A camera drone stands on two level skid tubes, and each tube end needs a foot.

- The tube is 16 mm outside and 15 mm inside, cut square. Its axis runs 13 mm above the floor.
- The joint at mid-skid hangs 10.8 mm below that axis and must stay off the ground.
- Each foot takes 30 N in a hard landing, on gravel, wet grass or smooth floors, where it should grip.
- The open tube end must be covered.
- The owner changes a worn foot by hand, and it must not drop off in flight.
- It lives in sun and rain. 4,000 a year.

Grip, cushioning and a hold without screws all point to rubber. EPDM stands sun and rain well, and the foot is moulded over a core pin.

The bore is 15.2 mm for a 16 mm tube, so the rubber is stretched by about 5% and holds itself on. A small flare at the mouth helps it start. It goes on 22 mm, where a step catches the tube's end and keeps the sharp edge from cutting further in.

The outside swells to 26 mm across, 15 mm from the mouth. That sets the skid axis 13 mm up and the mid-skid joint 2.2 mm clear of a flat floor. There the rubber is moulded 5.4 mm thick, over the tube.

Past the tube the foot tapers to a rounded, closed nose. It is hollow inside to save weight, with 4.5 mm left at the tip.

The model, in CadQuery:

```python
"""Skid foot."""

import cadquery as cq

FOOT = [(0, 10.5), (2, 12), (4.4, 11), (6.5, 10.4), (9, 11.3), (15, 13), (20, 12), (25, 9.8), (30, 7), (33, 3.8), (34, 0)]
FOOT_IN, FOOT_BORE = 22, 15.2
FOOT_HOLLOW = [(0, FOOT_BORE / 2 + 0.5), (0.5, FOOT_BORE / 2), (FOOT_IN, FOOT_BORE / 2), (FOOT_IN, FOOT_BORE / 2 - 1.2), (29.5, 3)]

profile = cq.Workplane("XY").polyline(
    [FOOT[-1], (FOOT_HOLLOW[-1][0], 0), *FOOT_HOLLOW[::-1], FOOT[0]]
)
for k in range(0, len(FOOT) - 1, 2):
    profile = profile.threePointArc(FOOT[k + 1], FOOT[k + 2])

foot = profile.close().revolve(360, (0, 0, 0), (1, 0, 0))

result = foot
```
